Loose steel webs and flanges roll toward a welding machine between side rollers. Each roller sits on a flat arm, which is set in or out to suit the work. This part is the seat on top of a post that the arm is clamped to.

- The post is an upright box tube, 60 mm across the line and 120 mm along it. Its centre is the datum.
- The arm is 100 mm wide and 20 mm thick, with a lengthwise slot for M16. It is clamped at 50 and 120 mm outboard of the datum, and slides across the line when loosened.
- A leaning web pushes the arm outward with up to 2 kN.
- One fitter sets the arm from above with a spanner.
- 320 a year.

Both clamping points lie outboard of the post, so the seat has to overhang it. I use a 170 × 130 × 20 mm plate of S235, laser-cut and welded onto the tube. Its inner end is flush with the post, and its width leaves a 5 mm ledge on each side for the weld.

The two holes are tapped M16, since one person working from above can't hold a nut. The nearer one clears the post's wall by 12 mm. The plate's thickness is there for thread: a 40 mm bolt with a 3 mm captive washer passes the 20 mm arm and has 17 mm left in the plate, without coming out underneath.

Holding 2 kN by friction at 0.15 takes 13 kN of clamping, which two M16 bolts give easily.

The model, in FreeCAD:

```python
"""Stay cap.

The origin is the middle of the plate's underside, 55 mm outboard of the post's centre, and +x points outboard.
STAY_CAP_X and STAY_BOLTS are measured from the middle of the line, which lies 505 mm inboard of the post's centre.
"""

import FreeCAD as App
import Part
from FreeCAD import Vector

DOWN = Vector(0, 0, -1)
STAY_CAP = (170, 130, 20)
STAY_CAP_X = 560
STAY_BOLTS = (555, 625)


def drill(part, points, d, depth, z):
    """Holes that go into the piece from a face."""
    return part.cut([Part.makeCylinder(d / 2, depth, Vector(x, y, z), DOWN) for x, y in points])


def plate(size, *holes, radius=0):
    """A plate on z = 0; each set of holes is (places, diameter)."""
    length, width, thickness = size
    part = Part.makeBox(length, width, thickness, Vector(-length / 2, -width / 2, 0))
    if radius:
        corners = [e for e in part.Edges if e.BoundBox.ZLength > thickness / 2]
        part = part.makeFillet(radius, corners)
    for points, d in holes:
        part = drill(part, points, d, thickness, thickness)
    return part


result = plate(STAY_CAP, ([(x - STAY_CAP_X, 0) for x in STAY_BOLTS], 16), radius=5)
Part.show(result)
```
